- The frame of a two-finger gripper; it hangs on the wrist's pitch servo.
- Datum: pitch axis along y, middle of the wrist at y = 0; x forward, z up.
- Pitch horn: four arms, 1.5 mm thick, outer face at y = −18.3; holes 5.5 mm from the centre for 2 × 6 mm screws; centre screw head 4 mm, driven from outside.
- Wrist: fills a radius of 16.5 mm about the axis, out to y = ±14.
- Gripper servo: vertical shaft at (47, 13.5), horn face at z = 6. Case 22.8 × 12.2 mm, lying along y from −3.2 to 19.6. Front face of the ears at z = −6.5, holes 27.8 mm apart.
- Fixed pivots, 4 mm shoulders: (47, −13.5), (68, 6.5), (68, −6.5). Links run above z = 5.2 and below z = −4.2.
- Covers are screwed on from below at (25, −12.5), (25, 3.5) and (65, 0).
- Loads: 0.10 N m held at pitch, 0.22 N m when its servo stalls; 18 N on a pivot when the jaws stall.
- Pivot play shows six times at the jaws. Indoors; 100 a year.

Play in the pivots matters most, so the plate fills the room between the links: 9 mm thick, from z = −4 to 5. That gives each pivot a long bore, reamed to 4 H7, and 0.2 mm to the links on both faces.

Plate and side cheek are one PLA print, standing on the cheek. Both running faces of the plate are then upright walls, free of support marks. The holes lie across the layers' edges, and reaming makes them round.

The cheek is 5.4 mm thick beyond the horn's face, enough for the 4.5 mm that a 6 mm screw has left after the horn. A pocket 0.8 mm deep fits the horn's four arms and carries the torque.

The servo enters from below. A frame under the plate brings the seat down to its ears, and a round recess on top gives its horn room to turn.

The three cover screws sit in counterbores with 3 mm of plate under their heads, clear of the lower links.

The part in CadQuery (millimetres):

```python
"""Gripper base."""

import math
import cadquery as cq

FIT = 0.3  # between printed faces that pass, and a side round the servos
SLIP = 0.2  # between greased faces that bear on each other
SNUG = 0.1  # a side, round what is pushed into a pocket
LEAD_IN = 0.5
SMALL_PILOT, SMALL_PILOT_DEPTH, SMALL_CLEAR, SMALL_SINK = 1.6, 7.2, 2.4, 4.8  # for 2 and 2.2 mm screws
PIVOT_HOLE = 4
EAR = 2.5  # thickness of the servo's ears
MIC_LENGTH, MIC_WIDTH, MIC_AXIS = 22.8, 12.2, 6.1
MIC_EARS = 32.3
MIC_HOLE_X = 27.8
MIC_COLLAR_TOP = 10.8
MIC_HORN_TOP = 15
MIC_MIDDLE = MIC_AXIS - MIC_LENGTH / 2
MIC_HOLES = [(MIC_MIDDLE + i * MIC_HOLE_X / 2, 0) for i in (-1, 1)]
ARM_HORN_HUB = 7.2
ARM_HORN_TIP = 4.4
ARM_HORN_R = 5.5
HORN_SINK = 0.8  # pocket that clocks the pitch horn in the cheek
ARM_HORN_PILOT = 4.3  # takes the head of the centre screw
PITCH_HORN = 18.3  # face of the pitch horn, from the middle of the wrist
PLATE_TOP, PLATE_T, PLATE_FROM, PLATE_WING, PLATE_EYE, PLATE_ROUND = 5, 9, 20, 26.5, 4.4, 4
CHEEK_R, CHEEK_T, CHEEK_HEEL, CHEEK_TOE = 13, 5.4, 16, 30
GEAR_X = 47
MODULE = 1.5
TEETH = 18
GEAR_Y = MODULE * TEETH / 2
HUB_R = 10.5
BAR_W = 8
GUIDE_X, GUIDE_Y = 21, 6.5  # guide pivots: ahead of the gears, off the middle
COVER_SCREW_X = 18
FIXED_PIVOTS = [(GEAR_X, -GEAR_Y), (GEAR_X + GUIDE_X, GUIDE_Y), (GEAR_X + GUIDE_X, -GUIDE_Y)]
CRANK_Z = PLATE_TOP + SLIP
GRIP_HORN = CRANK_Z + HORN_SINK
HOOD_FAR = 8
HOOD_SCREWS, PLATE_GRIP = [(25, -12.5), (25, 3.5)], 3  # from under the plate
PLATE_SCREWS = [*HOOD_SCREWS, (GEAR_X + COVER_SCREW_X, 0)]


def pear(r0, r1, length):
    """Two circles, at the origin and at x = length, and the tangents between them."""
    angle = math.acos((r0 - r1) / length)
    c, s = math.cos(angle), math.sin(angle)
    return (
        cq.Workplane("XZ")
        .moveTo(r0 * c, r0 * s)
        .threePointArc((-r0, 0), (r0 * c, -r0 * s))
        .lineTo(length + r1 * c, -r1 * s)
        .threePointArc((length + r1, 0), (length + r1 * c, r1 * s))
        .close()
    )


def pivot_bore(length, diameter=PIVOT_HOLE):
    """A running hole from z = 0 up, with a lead-in at both ends."""
    radius = diameter / 2
    return (
        cq.Workplane("XZ")
        .polyline([(0, 0), (radius + FIT, 0), (radius, FIT), (radius, length - FIT), (radius + FIT, length), (0, length)])
        .close()
        .revolve(360, (0, 0, 0), (0, 1, 0))
    )


outer = -PITCH_HORN - CHEEK_T
under = PLATE_TOP - PLATE_T
nose_x, nose_y = GEAR_X + GUIDE_X, GUIDE_Y + PLATE_EYE
servo = cq.Plane(origin=(GEAR_X, GEAR_Y, GRIP_HORN - MIC_HORN_TOP + EAR), xDir=(0, 1, 0), normal=(0, 0, 1))

plate = (
    cq.Sketch()
    .polygon([
        (PLATE_FROM, outer), (GEAR_X + 7, outer), (nose_x - 2, -nose_y), (nose_x + PLATE_EYE, -nose_y),
        (nose_x + PLATE_EYE, nose_y), (nose_x - 2, nose_y), (GEAR_X + HUB_R, PLATE_WING), (GEAR_X - HUB_R, PLATE_WING),
        (PLATE_FROM + 6, HOOD_FAR), (PLATE_FROM, HOOD_FAR), (PLATE_FROM, outer),
    ])
    .vertices(cq.selectors.BoxSelector((CHEEK_TOE, outer - 1, -1), (nose_x + BAR_W, PLATE_WING + 1, 1)))
    .fillet(PLATE_ROUND)
)
base = cq.Workplane("XY", origin=(0, 0, under)).placeSketch(plate).extrude(PLATE_T)

cheek = (
    cq.Workplane("XZ", origin=(0, outer, 0))
    .moveTo(0, CHEEK_R)
    .threePointArc((-CHEEK_R, 0), (0, -CHEEK_R))
    .lineTo(CHEEK_HEEL, -CHEEK_R)
    .lineTo(CHEEK_TOE, under)
    .lineTo(CHEEK_TOE, PLATE_TOP)
    .lineTo(PLATE_FROM, CHEEK_R)
    .close()
    .extrude(-(CHEEK_T + HORN_SINK))
)
base = base.union(cheek)

# frame under the plate for the servo's ears
frame = (
    cq.Workplane(servo)
    .center(MIC_MIDDLE, 0)
    .rect(MIC_EARS, MIC_WIDTH + 5)
    .extrude(PLATE_T / 2)
    .edges("|Z")
    .fillet(2)
)
base = base.union(frame)

# room for the servo's case, with a lead-in
window_length, window_width = MIC_LENGTH + 2 * FIT, MIC_WIDTH + 2 * FIT
lead_in = (
    cq.Workplane(servo)
    .center(MIC_MIDDLE, 0)
    .rect(window_length + 2 * LEAD_IN, window_width + 2 * LEAD_IN)
    .extrude(LEAD_IN, taper=45)
)
window = cq.Workplane(servo).center(MIC_MIDDLE, 0).rect(window_length, window_width).extrude(MIC_HORN_TOP)
base = base.cut(window.union(lead_in))
base = base.cut(cq.Workplane(servo).pushPoints(MIC_HOLES).circle(SMALL_PILOT / 2).extrude(SMALL_PILOT_DEPTH))

# the horn swings here
swing = (
    cq.Workplane("XY", origin=(GEAR_X, GEAR_Y, PLATE_TOP))
    .circle(ARM_HORN_R + ARM_HORN_TIP / 2 + LEAD_IN)
    .extrude(-(PLATE_TOP - GRIP_HORN + MIC_HORN_TOP - MIC_COLLAR_TOP))
)
base = base.cut(swing)

bore = pivot_bore(PLATE_T)
for x, y in FIXED_PIVOTS:
    base = base.cut(bore.translate((x, y, under)))

screws = cq.Workplane("XY", origin=(0, 0, under)).pushPoints(PLATE_SCREWS)
base = base.cut(screws.circle(SMALL_CLEAR / 2).extrude(PLATE_T))
base = base.cut(screws.circle(SMALL_SINK / 2).extrude(PLATE_T - PLATE_GRIP))

# the pocket that clocks the four-arm pitch horn, and pilot holes for its screws
arm = (
    pear(ARM_HORN_HUB / 2 + SNUG, ARM_HORN_TIP / 2 + SNUG, ARM_HORN_R)
    .extrude(-HORN_SINK)
    .translate((0, -PITCH_HORN, 0))
)
seat = arm
for turn in (90, 180, 270):
    seat = seat.union(arm.rotate((0, 0, 0), (0, 1, 0), turn))
base = base.cut(seat)

horn_face = cq.Workplane("XZ", origin=(0, -PITCH_HORN, 0))
base = base.cut(horn_face.polarArray(ARM_HORN_R, 0, 360, 4).circle(SMALL_PILOT / 2).extrude(CHEEK_T))
base = base.cut(horn_face.circle(ARM_HORN_PILOT / 2).extrude(CHEEK_T))

result = base
```
